Needed 1,200,000 times a year, this gear turns a toy quadcopter's rotor at up to 5,700 rpm and 9.4 mN m, running dry behind an open grille. Measured up from the shoulder on the rotor's shaft, the shaft has a 2.1 mm knurl for 2.6 mm and is 1.97 mm above that, a bronze bush starts at 3.1 mm and takes the rotor's 0.46 N of lift from this gear, and the nylon pinion covers -0.5 to 2.5 mm. The pinion has 10 teeth of module 0.3 and 20 degrees, shifted by +0.35 and not thinned, at 10.8 mm centres for a ratio of 6.2, and the housing leaves a radius of 10.1 mm, beside a screw's tube.

With a ratio of 6.2 the wheel has 62 teeth. They are shifted by -0.35 module to keep the centres at 10.8 mm, which makes it 19.0 mm across, and thinned by 0.1 mm for backlash, since the pinion has none.

Acetal runs dry against nylon and bronze and takes up little water, so the mesh stays put. The tooth force is 9.4 / 9.3 = 1.0 N, light for a 2 mm face.

The hub is 2.8 mm long, which leaves 0.3 mm to the bush; in flight its end face rubs there and carries the lift. The 2.04 mm bore slides over the shaft and then presses 0.06 mm on the knurl, helped by a cone at its lower end. The web is 0.9 mm thick, close to the rim's wall so that the moulding cools evenly, and five 4 mm holes lighten it.

The model, in build123d:

```python
"""Gear wheel."""

import functools
import math
from build123d import *

MODULE = 0.3
WHEEL_TEETH = 62
SHIFT = 0.35
BACKLASH = 0.1
WHEEL_H = 2
WHEEL_RIM_D = 16
WHEEL_WEB = 0.9
WHEEL_HUB_D, WHEEL_HUB_H, WHEEL_BORE, WHEEL_LEAD = 4.2, 2.8, 2.04, 0.3
WHEEL_HOLES, WHEEL_HOLE_D, WHEEL_HOLE_R = 5, 4, 5.1
LOW = (Align.CENTER, Align.CENTER, Align.MIN)


def pin(d, z0, z1, draft=0, mode=Mode.ADD):
    """A round boss or hole along z, d across at z0, that widens toward z1 by its draft."""
    far = d + 2 * abs(z1 - z0) * math.tan(math.radians(draft))
    with Locations((0, 0, min(z0, z1))):
        if draft:
            Cone(*((d / 2, far / 2) if z1 > z0 else (far / 2, d / 2)), abs(z1 - z0), align=LOW, mode=mode)
        else:
            Cylinder(d / 2, abs(z1 - z0), align=LOW, mode=mode)


def gear_outline(teeth, shift, backlash):
    """Involute teeth of 20 degrees, the first of them on +x."""
    pressure, pitch = math.radians(20), MODULE * teeth / 2
    base, tip, root = pitch * math.cos(pressure), pitch + MODULE * (1 + shift), pitch - MODULE * (1.25 - shift)
    thick = (MODULE * (math.pi / 2 + 2 * shift * math.tan(pressure)) - backlash) / (2 * pitch) + math.tan(pressure) - pressure
    foot = max(root, base)

    def point(side, radius):
        roll = math.acos(min(base / radius, 1))
        angle = side * (thick - math.tan(roll) + roll)
        return radius * math.cos(angle), radius * math.sin(angle)

    with BuildSketch() as tooth:
        with BuildLine():
            for side in (1, -1):
                ThreePointArc(*[point(side, radius) for radius in (foot, (foot + tip) / 2, tip)])
                Polyline((root - MODULE, 0), point(side, root - MODULE / 10), point(side, foot))
            Line(point(-1, tip), point(1, tip))
        make_face()
    with BuildSketch() as outline:
        Circle(root)
        with PolarLocations(0, teeth):
            add(tooth.sketch)
    return outline.sketch


@functools.cache
def make_gear_wheel():
    with BuildPart() as wheel:
        extrude(gear_outline(WHEEL_TEETH, -SHIFT, BACKLASH), WHEEL_H, dir=(0, 0, 1))
        pin(WHEEL_RIM_D, WHEEL_WEB, WHEEL_H, 3, Mode.SUBTRACT)
        pin(WHEEL_HUB_D - 0.2, WHEEL_HUB_H, 0, 2)
        pin(WHEEL_BORE, 0, WHEEL_HUB_H, mode=Mode.SUBTRACT)
        pin(WHEEL_BORE, WHEEL_LEAD, 0, 30, Mode.SUBTRACT)
        with PolarLocations(WHEEL_HOLE_R, WHEEL_HOLES):
            pin(WHEEL_HOLE_D, 0, WHEEL_WEB, mode=Mode.SUBTRACT)
    return wheel.part


result = make_gear_wheel()
```
